I need the part that shuts a lithium pouch into our 61 g quadcopter and takes its landings. No tools to open. Datum: hub centre, x aft; the floor is at z -5.

- The lid above has its underside at z 11. Its 6 mm tongue, z 11 to 12, ends at x -30.1. At the rear a slot 2.6 x 6 ends at x 19.5, top face z 12. Two ribs hang 2.5 mm down at x ±2.5, y ±9.4 to 10.4.
- Cell 35 x 18 x 7.5 from x -27.5 to 7.5, top at z 11, on a soft pad 26 x 12 x 3 squeezed by 0.8.
- Plug and leads behind the cell, to x 16 and down to z 1.5.
- Four soft feet, 2.5 mm high, with 2.6 mm necks for a 0.8 mm wall.

The hub is strong at (±20.2, ±13.7), where 2.7 mm screw heads hang to z 9.4. A 1 m fall (0.6 J) must bypass the pouch. 100,000 a year.

A latch opened at every charge must bend for years, so the door is PP. The latch is 1.4 mm thick, slit free from z 5 up, and moves 0.8 mm. With a rigid root the strain would be 1.5 x 1.4 x 0.8 / 7.1² = 3.3%, which PP bears; the thin wall below gives too, so the real figure is lower.

It is an injection-moulded tub with 0.8 mm walls round cell and plug. A strap at the front hooks over the tongue and acts as the hinge.

Four hollow legs, 5.8 mm across at the top, stand at y ±13.7, outside the cell. They run from the feet straight up to the lid, the front pair right under the hub's strong corners and the rear pair 5 mm ahead of theirs, so a landing passes the pouch by. Their ends have 2.6 mm holes for the feet. A low rim on the floor grips the pad, and notches clear the lid's ribs.

The part in build123d (millimetres):

```python
"""Cell door. A closed tub round cell and plug. Its legs carry a landing up to the hub's corners, past the cell."""

import functools
import math
from build123d import *

WALL, DRAFT = 1, 1                      # mouldings
STANCE = 5                              # the feet stand on the floor, this far below z 0
HUB_RIM = 12
HOLDER_SCREWS = [(i * 20.2, j * 13.7) for i in (-1, 1) for j in (-1, 1)]   # the front pair backs the door's strap, the rear pair its latch
CELL_LONG, CELL_WIDE, CELL_T, CELL_PLAY = 35, 18, 7.5, 0.4   # the pack: a pouch of 33 and its taped protection board
CELL_FRONT = -27.5                      # this balances the aircraft on its rotor cross, and leaves fingers room round the plug
FENCE_LONG = 5
FENCE_HIGH = 2.5
DOOR_WALL, DOOR_REAR = 0.8, 17.9
PAD_LONG, PAD_WIDE, PAD_T, PAD_SQUEEZE, PAD_R = 26, 12, 3, 0.8, 2
PAD_RIM, PAD_GRIP = 0.9, 0.3           # the pad is pressed into a rim on the door's floor
TONGUE_W, STRAP_T, STRAP_FROM = 6, 1.2, 7   # the door hangs on a tongue of the holder
LATCH_W, LATCH_T, LATCH_CATCH, LATCH_SLIT, LATCH_ROOT = 5.4, 1.4, 0.8, 1, 5   # a thumb pushes it forward to let go: 4 N, 0.9% strain
LEG_D, LEG_XS, LEG_Y = 5.8, (HOLDER_SCREWS[1][0], 15.1), HOLDER_SCREWS[1][1]   # the front legs stand over the holder's front screws, the rear legs ahead of its rear ones
LEGS = [(x, s * LEG_Y) for x in LEG_XS for s in (-1, 1)]
FOOT_HIGH = 2.5
FOOT_NECK = 2.6
DOOR_TOP = HUB_RIM - WALL               # the holder's underside
CELL_Z = DOOR_TOP - CELL_T
BAY_HALF = CELL_WIDE / 2 + CELL_PLAY
DOOR_FLOOR = CELL_Z - PAD_T + PAD_SQUEEZE
LEG_END = FOOT_HIGH - STANCE
LEAN = math.tan(math.radians(DRAFT))


def frustum(x0, x1, y0, y1, z0, z1, lean=LEAN):
    """A block with draft: x0 to x1 by y0 to y1 at z0, and narrower by lean towards z1."""
    high, up = abs(z1 - z0), z1 > z0
    d, at = lean * high, Plane((x0, y1 if up else y0, z0), x_dir=(1, 0, 0), z_dir=(0, -1 if up else 1, 0))
    return Solid.make_wedge(x1 - x0, high, y1 - y0, d, d, x1 - x0 - d, y1 - y0 - d, at)


def pin(x, y, d, z0, z1, lean=LEAN):
    """A round pin with draft: d across at z0, and narrower by lean towards z1."""
    high, at = abs(z1 - z0), Plane((x, y, z0), x_dir=(1, 1, 0), z_dir=(0, 0, z1 - z0))
    return Solid.make_cone(d / 2, d / 2 - lean * high, high, at) if lean else Solid.make_cylinder(d / 2, high, at)


def both_sides(shape):
    return [shape, shape.mirror(Plane.XZ)]


DOOR_FRONT, DOOR_BOTTOM = CELL_FRONT - CELL_PLAY, DOOR_FLOOR - DOOR_WALL
FLARE = LEAN * (HUB_RIM - DOOR_FLOOR)                       # the door is this much wider all round where it meets the holder
STRAP_X, STRAP_Z = DOOR_FRONT - DOOR_WALL - FLARE - 0.05, HUB_RIM + 0.1   # the door swings about this edge of its strap
LATCH_X = DOOR_REAR + LATCH_T + FLARE + 0.05                # the holder's edge that the latch catches on
PAD_X = CELL_FRONT + CELL_LONG / 2


def door_block(out, top):
    """The door's tub with its four hollow legs, `out` beyond its inside."""
    floor, half, r = DOOR_FLOOR - out, BAY_HALF + out, LEG_D / 2 - DOOR_WALL + out
    with BuildPart() as part:
        add(frustum(DOOR_FRONT - out, DOOR_REAR + out, -half, half, floor, top, -LEAN))
        fillet(part.edges().filter_by(lambda e: e.center().Z < top - 0.01), 0.4 + out)
        wide = r - LEAN * (DOOR_TOP - floor)
        add([frustum(x - wide + 0.3, x + wide - 0.3, -LEG_Y, LEG_Y, floor, top, -LEAN) for x in LEG_XS])
        end = LEG_END + DOOR_WALL - out
        add([pin(x, y, 2 * (r - LEAN * (DOOR_TOP - end)), end, top, -LEAN) for x, y in LEGS])
    return part.part


@functools.cache
def door_room():
    """What the upper mould half forms: the room for cell and plug, the notches for the holder's ribs and the slits beside the latch."""
    with BuildPart() as part:
        add(door_block(0, DOOR_TOP + 0.5))
        with BuildSketch(Plane.XY.offset(DOOR_FLOOR)):
            with Locations((PAD_X, 0)):
                RectangleRounded(PAD_LONG + 2 * DOOR_WALL, PAD_WIDE + 2 * DOOR_WALL, PAD_R + DOOR_WALL)
                RectangleRounded(PAD_LONG - PAD_GRIP, PAD_WIDE - PAD_GRIP, PAD_R, mode=Mode.SUBTRACT)
        extrude(amount=PAD_RIM, mode=Mode.SUBTRACT)
        half = FENCE_LONG / 2 + 0.15
        add(frustum(-half, half, -BAY_HALF - 2, BAY_HALF + 2, DOOR_TOP - FENCE_HIGH - 0.4, DOOR_TOP + 0.5, -3 * LEAN))
        add(both_sides(frustum(DOOR_REAR - 1, DOOR_REAR + 3, LATCH_W / 2, LATCH_W / 2 + LATCH_SLIT, LATCH_ROOT, HUB_RIM + 3, -0.6 * LEAN)))
    return part.part


top, back = STRAP_Z + STRAP_T, DOOR_REAR + LATCH_T
with BuildPart() as latch:
    with BuildSketch(Plane.XZ):
        Polygon((DOOR_REAR - 0.5, DOOR_BOTTOM + 0.3), (back - 0.6, DOOR_BOTTOM + 0.3), (back, DOOR_FLOOR), (back + FLARE, STRAP_Z), (LATCH_X + LATCH_CATCH, STRAP_Z),
                (LATCH_X + LATCH_CATCH, STRAP_Z + 0.4), (LATCH_X - 0.3, top + 0.6), (DOOR_REAR + FLARE + 0.1, top + 0.6), (DOOR_REAR + FLARE, DOOR_TOP + 0.5), align=None)
    extrude(amount=(LATCH_W + LATCH_SLIT) / 2, both=True)
with BuildPart() as strap:
    with BuildSketch(Plane.XZ.offset(-TONGUE_W / 2 - 0.2)):
        Polygon((STRAP_X + 0.5, STRAP_FROM), (STRAP_X - STRAP_T, DOOR_TOP - 0.5), (STRAP_X - STRAP_T, top), (STRAP_X + 0.1, top), (STRAP_X + 0.1, DOOR_TOP), (STRAP_X + 0.5, DOOR_TOP), align=None)
    extrude(amount=-STRAP_T)
    mirror(about=Plane.XZ)
    with Locations((STRAP_X, 0, STRAP_Z)):
        Box(STRAP_T, TONGUE_W + 1, STRAP_T, align=(Align.MAX, Align.CENTER, Align.MIN))
with BuildPart() as part:
    add(door_block(DOOR_WALL, DOOR_TOP))
    add([latch.part, strap.part])
    add(door_room(), mode=Mode.SUBTRACT)
    add([pin(x, y, FOOT_NECK, LEG_END - 1, LEG_END + 2, 0) for x, y in LEGS], mode=Mode.SUBTRACT)

result = part.part
```
